The electrical tray of a mobile robot slides out to the rear for service. A runner on each side carries and guides its edge.

- Tray: 272 mm wide, 3 mm thick, about 10 kg with its equipment.
- Frame: steel posts, 30 mm wide, with inner faces 140 mm from the centre line. Their middles lie 25, 275, 505 and 725 mm ahead of the rear wall's inner face, which is the datum for length.
- The tray must be guided from the foremost post to the rear wall, with about 1 mm of play at each side.
- A keeper bar, 10 × 4 mm, is fixed to the runner above the tray's edge, with its underside 4 mm above the carrying face.
- Fully drawn out, the tray has only its last 95 mm inside, and its weight acts 180 mm behind the wall. Each runner's rear end then takes about 150 N.

The robot is made 30 times a year, which makes 60 runners.

The tray needs a surface under its edge and a wall beside it, the same over the whole length. That is a steel angle, so I buy the section and saw it: 15 × 15 × 3 mm, 740 mm long, from the front of the foremost post to the rear wall. I order it bright-drawn, with a sharp inner corner: a hot-rolled angle has a root radius of about 3 mm, which would lift the tray's edge. A bent sheet would take an extra operation, and its inner bend radius, also about 3 mm, would lift the edge too.

With its back against the posts, the upright leg's inner face lies 137 mm from the centre line, which leaves 1 mm beside the tray. The level leg then reaches 11 mm under the edge. The upright leg stands 12 mm above the carrying face, enough to weld on the keeper, whose top is at 8 mm.

S235 welds directly to the steel posts. The last post ends 10 mm short of the runner's rear end, so the 150 N of the drawn-out tray acts almost over a support. The runner is powder coated with the frame.

CAD program (CadQuery, mm):

```python
"""Tray runner, drawn standing on end: its length runs along Z, and the outer corner of the angle is the origin.

The Y values in the constants are places along the robot, counted rearward; the rear wall's inner face is at Y = 615.
"""

import cadquery as cq

MIDDLE_Y = 240
TUB_L = 750
TUB_T = 3
TUB_REAR = MIDDLE_Y + TUB_L / 2 + TUB_T
POST_W = 30
POST_YS = (-110, 110, 340, 590)
RUNNER_W = 15
RUNNER_T = 3

RUNNER_FRONT = POST_YS[0] - POST_W / 2
RUNNER_REAR = TUB_REAR - TUB_T
RUNNER_L = RUNNER_REAR - RUNNER_FRONT

runner = (
    cq.Workplane("XY")
    .polyline([(0, 0), (RUNNER_W, 0), (RUNNER_W, RUNNER_T), (RUNNER_T, RUNNER_T), (RUNNER_T, RUNNER_W), (0, RUNNER_W)])
    .close()
    .extrude(RUNNER_L)
)

result = runner
```
